Please design the cover over a collimator, close under the patient table; 150 a year. Height is measured from the plastic deck it stands on, sideways sizes from the beam's axis.

- On the deck is an upstand, about 330 square with 78 corners, 20 high. Foam tape 8 high seals the ring between it and the cover; it needs a gap of 10 to 11.
- Inside stands the collimator: 220 square up to 142, then 160 round up to 202.
- A flat sensor mat 200 square and 4 thick is stuck under the top, round the beam.
- Two steel brackets, on two neighbouring sides, have M5 threads at height 113, 30 each side of the middle.

The X-ray beam passes through the top. Staff wipe the cover daily and lean on it, and it can touch a patient. It must resist flame.

At 150 a year an injection mould wouldn't pay, so the cap is vacuum-formed in one piece from flame-retardant ABS with a 3 mm wall. It leaves its tool downward, with 3° of draft.

The rim is 358 square outside and hangs 6 above the deck. Inside it measures 352, which leaves 10.7 for the foam along the upstand's sides. At the corners a radius of 90 would open the gap to 11.4, which is 0.4 too wide for the foam, so the cap has 92, which leaves 10.6 there. The upstand's edge stands 14 above the rim, so liquid has to climb before it gets in.

The top is at 224. Under its wall and the mat, 15 stays free above the collimator. It has no hole or joint, so the beam meets plain sheet and nothing leaks in from above. The corners have a radius of 92 and the upper edge 62, since this part can meet a patient. Four 5.5 holes take the screws to the brackets. Liquid threadlocker can crack ABS, so these screws have a dry nylon patch instead. The patch wears each time the cap comes off, so a screw that turns in freely by hand is replaced.

CAD program (CadQuery, mm):

```python
"""Collimator cap. z points up along the beam's axis, and z = 0 lies 642 above the deck."""

import math
import cadquery as cq

SKIN = 3
PAST = 8
BRACKET_T = 5
DECK_Z = -642
CAP_SIDE = 358
CAP_TOP = -418
COLLIMATOR_TOP = -500


def tan(angle):
    return math.tan(math.radians(angle))


def tub(length, width, corner, z0, z1, draft, edge, wall=0):
    """A tapered tray from its rim at z0 to its rounded crown at z1; with a wall, the room inside it."""
    sections = []
    for z in (z0 - PAST * bool(wall), z1 - wall):
        less = wall / math.cos(math.radians(draft)) + (z - z0) * tan(draft)
        section = cq.Sketch().rect(length - 2 * less, width - 2 * less).vertices().fillet(corner - wall)
        sections.append(section.moved(cq.Location((0, 0, z))))
    body = cq.Workplane("XY").placeSketch(*sections).loft(ruled=True)
    return body.faces(">Z").edges().fillet(edge - wall)


CLEARANCE = {5: 5.5}  # ISO 273, medium


def cap_body(wall=0):
    return tub(CAP_SIDE, CAP_SIDE, 92, DECK_Z + 6, CAP_TOP, 3, 62, wall)  # corners of 92 keep the foam's gap under 11 all round


CAP_BRACKET_LEG = 44
CAP_BRACKET_ROWS = (-30, 30)
CAP_CORNER_Z = COLLIMATOR_TOP + BRACKET_T
CAP_CORNER = CAP_SIDE / 2 - SKIN / math.cos(math.radians(3)) - (CAP_CORNER_Z - DECK_Z - 6) * tan(3)

# square to the drafted wall, with its origin at the bracket's outer corner
CAP_WALL = cq.Plane(
    origin=(CAP_CORNER, 0, CAP_CORNER_Z),
    xDir=(0, 1, 0),
    normal=(math.cos(math.radians(3)), 0, math.sin(math.radians(3))),
)

# screws with a dry nylon patch, no liquid threadlocker
screw_holes = (
    cq.Workplane(CAP_WALL)
    .workplane(offset=-1)
    .pushPoints([(y, 10 - CAP_BRACKET_LEG) for y in CAP_BRACKET_ROWS])
    .circle(CLEARANCE[5] / 2)
    .extrude(SKIN + 3)
)

cap = cap_body().cut(cap_body(SKIN))
for angle in (0, 90):
    cap = cap.cut(screw_holes.rotate((0, 0, 0), (0, 0, 1), angle))

result = cap
```
